Rain and a cleaning hose must stay out of a robot's electronics, which are reached through the top of its hull. This cover rests on a foam gasket 676 × 320 mm and 21 mm wide, 7 mm thick when free and held at 5 mm by spacers on ten M4 screws. From the cover's centre, these are at x -327, -164, -1, 162 and 325, y ±151; none can be placed along the two ends. Deck pads stand 324 mm apart on either side. Deck bars cross 10 mm above the gasket's squeezed top, but beyond x ±326 there is free height of 30 mm up to the deck plate. It is lifted off by hand for service. Five a year.

The ends are the problem: 302 mm of gasket between corner screws with nothing to press it down. I fold each end up into a 20 mm lip. Upright, 3 mm sheet has a stiffness of 3 × 20³ / 12 = 2,000 mm⁴, against 47 for the flat strip over the gasket. The lips stand in the free height at the ends, 10 mm under the deck plate, and their upper corners are chamfered for the hands.

The rest is flat 3 mm aluminium 5052, which passes 7 mm below the deck bars, is light to lift and doesn't rust bare. It is laser-cut and folded twice, to 692 × 320 mm, so it covers the gasket fully and stays 2 mm clear of each row of deck pads.

The ten holes are 5 mm for M4 screws. The extra play lets the lid find threads in a welded hull.

The model, in FreeCAD:

```python
"""Hull lid. Both ends are folded up, which keeps them flat on the gasket without screws.
The cover's centre lies at x = 56, y = 0, and its underside on z = 0."""

import FreeCAD as App
import Part
from FreeCAD import Vector

SIDES = (-1, 1)  # right, left
CLEAR = {3: 3.4, 4: 4.5, 5: 5.5, 6: 6.6, 8: 9, 10: 11}  # clearance holes, ISO 273 medium
HULL_REAR = -290
LID_T, LID_R, LID_LIP, LID_Y, LID_FRONT = 3, 5, 20, 160, 402
LID_SCREWS = [(-271 + 163 * k, s * 151) for k in range(5) for s in SIDES]  # all in the flanges that the hull's sides turn outward, so outside its walls

section = [
    (HULL_REAR, 0),
    (HULL_REAR, LID_LIP),
    (HULL_REAR + LID_T, LID_LIP),
    (HULL_REAR + LID_T, LID_T),
    (LID_FRONT - LID_T, LID_T),
    (LID_FRONT - LID_T, LID_LIP),
    (LID_FRONT, LID_LIP),
    (LID_FRONT, 0),
]
points = [Vector(x, -LID_Y, z) for x, z in section]
part = Part.Face(Part.makePolygon(points + points[:1])).extrude(Vector(0, 2 * LID_Y, 0))

# The bends, outside and inside
for z, r in ((0, LID_R + LID_T), (LID_T, LID_R)):
    bends = [e for e in part.Edges if abs(e.CenterOfMass.y) < 1e-4 and abs(e.CenterOfMass.z - z) < 1e-4]
    part = part.makeFillet(r, bends)

# The upper corners of the folded ends
corners = [e for e in part.Edges
           if abs(e.CenterOfMass.z - LID_LIP) < 1e-4 and abs(abs(e.CenterOfMass.y) - LID_Y) < 1e-4]
part = part.makeChamfer(4, corners)

holes = [Part.makeCylinder(CLEAR[4] / 2 + 0.25, LID_T + 2, Vector(x, y, -1)) for x, y in LID_SCREWS]
result = part.cut(holes)
Part.show(result)
```
